A knee drive sticks out of the side of our robot's left thigh and needs a cap that keeps fingers and knocks away from it and its plugs.

Positions are in mm from the crossing of the hip's roll and yaw axes (x outward, y back, z up). The drive is 116 across, centred at y 12, z −132, and ends at x 67. The thigh's covers leave a 119 mm hole round it; their surface lies near x 58 at the middle of the side and curves away to x 44 at the hole's rear edge. The thigh's back is at y 79. Its two sockets look straight up and straight down.

A 6.5 mm lead with a 12 × 6 plug comes from the hip above. A 5 mm lead leaves downward and turns into the thigh through a slot at y 12, z −201. Beside that slot, at y −1 and 25, the frame has M3 threads in a face at x 21, reached through 11 mm holes. The cap must come off without disturbing the thigh covers. Yearly need: 100.

The cap is a stepped dome, 140 mm across at the rim, so it overlaps the hole by about 10 mm all round. It ends at x 83. The wall is about 2 mm, and the inside clears the drive and its screw heads by at least 2 mm.

Its rim follows the curved thigh surface at 0.3 mm, except for some 40 mm at the back: there it reaches past the thigh, ends at x 30 and stands up to 2.4 mm off, still too little for a finger. That edge, the inside steps and the lead ways suit powder printing, which needs no tool for 100 pieces; PA12 is tough enough for knocks, and is painted.

The hip's lead enters through a 9 × 15 mm slot at the top, which also passes its plug. Below, a hood 38 mm wide covers the outgoing lead in a 13 mm channel until it enters the thigh.

Both screws sit in this hood, on 9.6 mm posts that reach through the covers to the frame. The thigh covers therefore stay on. The upper rim has no screw of its own, so a hard pull there bends the cap about the hood.

The model, in build123d:

```python
"""Left knee drive cap."""

import math
from bisect import bisect
from collections import namedtuple
from functools import cache
from itertools import accumulate, pairwise
from build123d import *

KNEE_IN = 10
KNEE_DRIVE = (12, -132)  # y, z from the hip roll axis
CLEAR = {2: 2.4, 2.5: 2.9, 3: 3.4, 4: 4.5, 5: 5.5, 6: 6.6, 8: 9, 2.9: 3.4}  # ISO 273 medium
COUNTERBORE = {2: 4.4, 2.5: 5.2, 3: 6.2, 4: 7.8, 5: 9.5, 2.9: 6.2}
X, Y, Z = Vector(1, 0, 0), Vector(0, 1, 0), Vector(0, 0, 1)
CUT = Mode.SUBTRACT
LOW = (Align.CENTER, Align.CENTER, Align.MIN)
Bolts = namedtuple("Bolts", "size length grip spots")  # spots: under each head, z toward the head


def facing(point, way, across=None):
    """A place whose z points along way."""
    way = Vector(way)
    return Location(Plane(Vector(point), across or (X if abs(way.X) < 0.5 else Y), way))


def polar(radius, angle):
    return radius * math.cos(math.radians(angle)), radius * math.sin(math.radians(angle))


def bolts(size, length, grip, way, points):
    return Bolts(size, length, grip, [facing(p, way) for p in points])


def turned(profile, at=Location(), mode=Mode.ADD):
    """Revolves (radius, z) corners about z; a third number is that corner's chamfer."""
    corners = []
    for k, (r, z, *edge) in enumerate(profile):
        here = Vector(r, z)
        near = [Vector(*p[:2]) for p in (profile[k - 1], profile[(k + 1) % len(profile)])]
        corners += [here + (p - here).normalized() * edge[0] for p in near] if edge else [here]
    section = Face(Wire.make_polygon([(c.X, 0, c.Y) for c in corners]))
    with Locations(*(at if isinstance(at, list) else [at])):
        add(Solid.revolve(section, 360, Axis.Z), mode=mode)


def rod(diameter, z0, z1, at=Location(), mode=Mode.ADD):
    with Locations(*[spot * Pos(0, 0, min(z0, z1)) for spot in (at if isinstance(at, list) else [at])]):
        Cylinder(diameter / 2, abs(z1 - z0), align=LOW, mode=mode)


def bore(diameter, z0, z1, at=Location()):
    rod(diameter, z0, z1, at, CUT)


def outline(*corners):
    """A flat face through (u, v) corners; a third number rounds that corner."""
    with BuildSketch(mode=Mode.PRIVATE) as sketch:
        add(Face(Wire.make_polygon([c[:2] for c in corners])))
        for u, v, *radius in corners:
            if radius and radius[0]:
                fillet(sketch.vertices().sort_by_distance((u, v, 0))[0], radius[0])
    return sketch.sketch_local.face()


def belt(*wheels):
    """The face that a belt round (u, v, radius) wheels encloses, taken anticlockwise; radius 0 is a corner."""
    runs = []
    for (u0, v0, r0), (u1, v1, r1) in pairwise(wheels + wheels[:1]):
        out = math.degrees(math.atan2(v1 - v0, u1 - u0) - math.acos((r0 - r1) / math.hypot(u1 - u0, v1 - v0)))
        runs.append((out, Vector(u0, v0) + Vector(polar(r0, out)), Vector(u1, v1) + Vector(polar(r1, out))))
    edges = []
    for (u, v, r), (came, _, start), (goes, end, far) in zip(wheels, runs[-1:] + runs, runs):
        if r:
            middle = Vector(u, v) + Vector(polar(r, came + (goes - came) % 360 / 2))
            edges.append(Edge.make_three_point_arc(start, middle, end))
        edges.append(Edge.make_line(end, far))
    return Face(Wire(edges))


def stadium(u, v, wide, high):
    radius = min(wide, high) / 2
    du, dv = wide / 2 - radius, high / 2 - radius
    return belt((u - du, v - dv, radius), (u + du, v + dv, radius))


def laid(face, axis, height):
    """A face set square to "x" (drawn in y, z), "y" (drawn in x, z) or "z" (drawn in x, y)."""
    plane, way = {"x": (Plane.YZ, X), "y": (Plane.XZ, Y), "z": (Plane.XY, Z)}[axis]
    return Pos(way * height) * plane.location * face


def slab(face, axis, start, end, mode=Mode.ADD, at=Location()):
    """Extrudes a face along an axis."""
    extrude(at * laid(face, axis, start), end - start, dir=(at * Pos({"x": X, "y": Y, "z": Z}[axis])).position - at.position, mode=mode)


def clearance(screws, sunk=0):
    """Clearance holes, counterbored over the length sunk."""
    bore(CLEAR[screws.size], -screws.grip - 0.5, 0.5, screws.spots)
    if sunk:
        bore(COUNTERBORE[screws.size], 0, sunk, screws.spots)


def handed(make):
    """make(1) is the left piece, make(-1) its mirror image."""
    left = cache(make)

    def either(side=1):
        with BuildPart() as piece:
            add(left())
            if side < 0:
                mirror(about=Plane.YZ, mode=Mode.REPLACE)
        return piece.part
    return either


PLUG_WAY = 15


def posts(way, points, length=8, grip=3):
    """Screws of a cover, given by the points on the frame that its posts stand on."""
    return bolts(3, length, grip, way, [Vector(p) + Vector(way) * grip for p in points])


SHIN_HALF = 18
CHEEK_THICK = 12
OUTER_PLATE = -KNEE_IN + SHIN_HALF + 1
CAP_POSTS = posts(X, [(OUTER_PLATE + CHEEK_THICK, KNEE_DRIVE[0] + y, -201) for y in (-13, 13)])
WALL = 2
SEAM = 0.3
UPRIGHT = Plane((0, 0, 0), Z, Y)
LYING = Plane((0, 0, 0), Y, Z)  # rows are (y, -x1, -x0, z0, z1, n)


def section(height, x0, x1, y0, y1, n):
    x, y, half, edges = (x0 + x1) / 2, (y0 + y1) / 2, (x1 - x0) / 2, []
    for deep in (y1 - y, y0 - y):
        turns = [k * math.pi / 400 for k in range(401)]
        rise = [abs(math.sin(t)) ** (2 / n) if 0 < k < 400 else 0 for k, t in enumerate(turns)]
        fine = [Vector(height, x + half * math.copysign(abs(math.cos(t)) ** (2 / n), math.cos(t)), y + deep * r) for t, r in zip(turns, rise)]
        run = [0, *accumulate((b - a).length for a, b in pairwise(fine))]
        spots = [(bisect(run, s := run[-1] * k / 12) - 1, s) for k in range(1, 12)]
        points = [fine[0], *(fine[i] + (fine[i + 1] - fine[i]) * ((s - run[i]) / (run[i + 1] - run[i])) for i, s in spots), fine[-1]]
        ways = [Vector(0, 0, math.copysign(run[-1] / 12, way * deep)) for way in (1, -1)]
        edges.append(Edge.make_spline(points, ways, parameters=list(range(13)), scale=False))
    return Wire(edges)


def even(rows):
    """Rows at even steps, on curves that pass through the given ones and never overshoot them."""
    steps = [math.hypot(b[0] - a[0], max(abs(v - u) for u, v in zip(a[1:5], b[1:5]))) for a, b in pairwise(rows)]
    rates = [[(v - u) / h for u, v in zip(a, b)] for (a, b), h in zip(pairwise(rows), steps)]
    slopes = [rates[0], *([2 * p * q / (p + q) if p * q > 0 else 0 for p, q in zip(a, b)] for a, b in pairwise(rates)), rates[-1]]
    out, count = [], min(max(round(sum(steps) / 13), 14), 44)
    for i in range(count):
        s, k = i * sum(steps) / (count - 1), 0
        while k < len(steps) - 1 and s > steps[k]:
            s, k = s - steps[k], k + 1
        t, h = s / steps[k], steps[k]
        out.append([(1 + 2 * t) * (1 - t) ** 2 * a + t * (1 - t) ** 2 * h * p + t * t * (3 - 2 * t) * b + t * t * (t - 1) * h * q
                    for a, b, p, q in zip(rows[k], rows[k + 1], slopes[k], slopes[k + 1])])
    return out


@cache
def lofted(rows, inset, plane):
    rows = even(rows)
    near = [(rows[max(k - 1, 0)], rows[min(k + 1, len(rows) - 1)]) for k in range(len(rows))]
    shift = lambda a, b, i: inset * min(math.hypot(1, (b[i] - a[i]) / (b[0] - a[0])), 5) * (1 if i % 2 else -1)
    rows = [(r[0], *(r[i] + shift(a, b, i) for i in range(1, 5)), r[5]) for r, (a, b) in zip(rows, near)]
    return Solid.make_loft([(UPRIGHT if plane == "upright" else LYING) * section(*r) for r in rows])


def skin(rows, inset=0.0, plane="upright"):
    """The smooth body through the rows, or the one that lies inset inside it."""
    return lofted(tuple(rows), inset, plane)


THIGH_ROWS = [(-324, -34, 24, -38, 30, 3), (-314, -49, 39, -47, 38, 3.3), (-292, -55, 49, -59, 48, 3.6), (-262, -57, 53, -66, 58, 3.8),
              (-205, -57, 57, -70, 70, 3.9), (-132, -57, 58, -68, 79, 3.9), (-108, -57, 58, -66, 78, 3.9), (-58, -52, 54, -56, 66, 3.6)]
CAP_R = 70


@handed
def make_knee_drive_cap():
    y, z = KNEE_DRIVE
    axis = facing((0, y, z), X)
    with BuildPart() as room:
        turned([(0, 30), (CAP_R - WALL, 30), (CAP_R - WALL, 59), (61, 67), (39, 74.5), (37, 81), (0, 81)], axis)
    with BuildPart() as cap:
        turned([(0, 30), (CAP_R, 30), (CAP_R, 60), (62, 69), (41, 76), (39, 83, 2), (0, 83)], axis)
        slab(outline((40, z - 44), (76, z - 44), (74, z - 76, 3), (40, z - 84)), "y", y - 19, y + 19)  # cable hood
        slab(outline((30, z - 48), (73, z - 48), (71, z - 74), (30, z - 84)), "y", y - 6.5, y + 6.5, CUT)
        slab(stadium(66, y, 9, PLUG_WAY), "z", z + 50, z + 80, CUT)  # cable from the hip
        add(room.part, mode=CUT)
        add(skin(THIGH_ROWS, -SEAM), mode=CUT)
        rod(9.6, -CAP_POSTS.grip, 40, CAP_POSTS.spots)
        clearance(CAP_POSTS, 90)
    return cap.part


result = make_knee_drive_cap(1)
```
